A drone's payload hangs from a ring under its plastic belly. This part lies inside the hull, over the ring, and spreads the pull of the ring's screws into the floor.

- Datum: the ring's axis; y points aft.
- Floor: plastic, 2.5 mm thick, at the bottom of a round well of 124 mm, with a flat side at y 58.3.
- Ring below: six M3 threads on a 115 mm circle, the first on the x axis.
- Connector in the middle: 30 mm across, with cables round it.
- A 2 mm wide drain leaves the floor at x 14, against the flat side. Water in the well must reach it.
- Load: 2.9 kg at 6 g, 171 N downward.
- Screws M3 x 12, put in from above.
- 100 a year.

Without a plate, six small screw heads would press on plastic, which creeps. The load is modest: 171 N over six screws is 29 N each. A flat aluminium ring, 2 mm thick, is enough to spread it, and 5052 sheet is laser-cut in one pass.

The ring is 122.4 mm outside, so it drops into the well with 0.8 mm to spare all round. One side is cut straight at y 57.5 to follow the well's flat. The 100 mm opening leaves the connector and its cables free, and a band about 11 mm wide under the screws.

A closed ring would dam water in the middle of the well. A 4 mm slot therefore cuts right through the band at x 14, in line with the drain. It lies between two screws, so each head still has its full seat.

The model, in CadQuery:

```python
"""Belly plate."""

import math
import cadquery as cq

DRAIN = 2
BELLY_DRAIN_X = 14
BELLY_PLATE_T = 2
LOCK_D = 122
LOCK_CIRCLE = 115


def ring(diameter, count, start=0):
    return [(diameter / 2 * math.cos(a), diameter / 2 * math.sin(a)) for a in (math.radians(start + k * 360 / count) for k in range(count))]


plate = (
    cq.Workplane("XY")
    .circle(LOCK_D / 2 + 0.2)
    .circle(50)
    .pushPoints(ring(LOCK_CIRCLE, 6))
    .circle(1.7)
    .extrude(BELLY_PLATE_T)
)
flat = (
    cq.Workplane("XY")
    .center(0, LOCK_D / 2 - 3.5 + 10 / 2)
    .rect(LOCK_D, 10)
    .extrude(BELLY_PLATE_T)
)
drain = (  # lets water out to the drain
    cq.Workplane("XY")
    .center(BELLY_DRAIN_X, LOCK_D / 2)
    .rect(2 * DRAIN, LOCK_D / 2)
    .extrude(BELLY_PLATE_T)
)

result = plate.cut(flat).cut(drain)
```
